Two long steel tubes turn one inside the other in a robot's forearm, and the inner one needs steadying between its end bearings. It is 25 mm outside (ground to 24.98) and 17 mm inside, with bearings 1,590 mm apart. It runs at up to 3,000 rpm. The outer tube has a 30 mm bore, left as drawn, which may come out 0.1 mm small; it turns at up to 1,900 rpm either way.

Design the steadying piece. One sits 570 mm and one 1,070 mm from the inner tube's rear end, and both go on from the tube's ends before its gears. The tube may not be drilled or grooved there. Gear oil reaches the gap. We need 600 a year.

Unsupported, the inner tube whirls at about 1,450 rpm: (π/2)·√(EI/m)/L² gives 24 Hz over 1.59 m. It must run through that speed, so the bush has to limit the whip without acting as a tight third bearing.

A plain ring does this. It is 29.7 mm outside, which leaves 0.15 mm a side in a nominal bore and still 0.1 mm in a small one. The bore is 25.04 mm, so it slides along the ground tube with a 0.03 mm gap for a bonding compound, and the tube stays uncut. The ring is 20 mm long and 2.3 mm thick.

With the forearm level, the inner tube alone would sag 0.5 mm under its own weight (5mgL⁴/384EI), and the outer one, 40 mm outside, only 0.13 mm. That is more than the gap allows, so the bushes rest on the outer tube and rub whenever the tubes turn against each other, at up to 7.6 m/s. Each carries less than 30 N, or 0.05 N/mm², which phosphor bronze on steel bears in oil. Bore and outside are turned in one chucking, so they run true to each other; only the back is faced after parting off. Chamfers of 0.5 mm lead it into the outer tube.

The part in FreeCAD (millimetres):

```python
"""Tube bush."""

import FreeCAD as App
import Part
from FreeCAD import Vector

LEAD = 0.5  # lead-in chamfer of seats and shaft ends
SHAFT_BORE = 30
OUTSIDE_D = SHAFT_BORE - 0.3
INSIDE_D = 25.04
LENGTH = 20

outside = Part.makeCylinder(OUTSIDE_D / 2, LENGTH)
inside = Part.makeCylinder(INSIDE_D / 2, LENGTH + 2, Vector(0, 0, -1))
bush = outside.cut(inside)

# a lead-in on the outer and inner edges of both ends
rims = [e for e in bush.Edges if isinstance(e.Curve, Part.Circle)]
result = bush.makeChamfer(LEAD, rims)
Part.show(result)
```
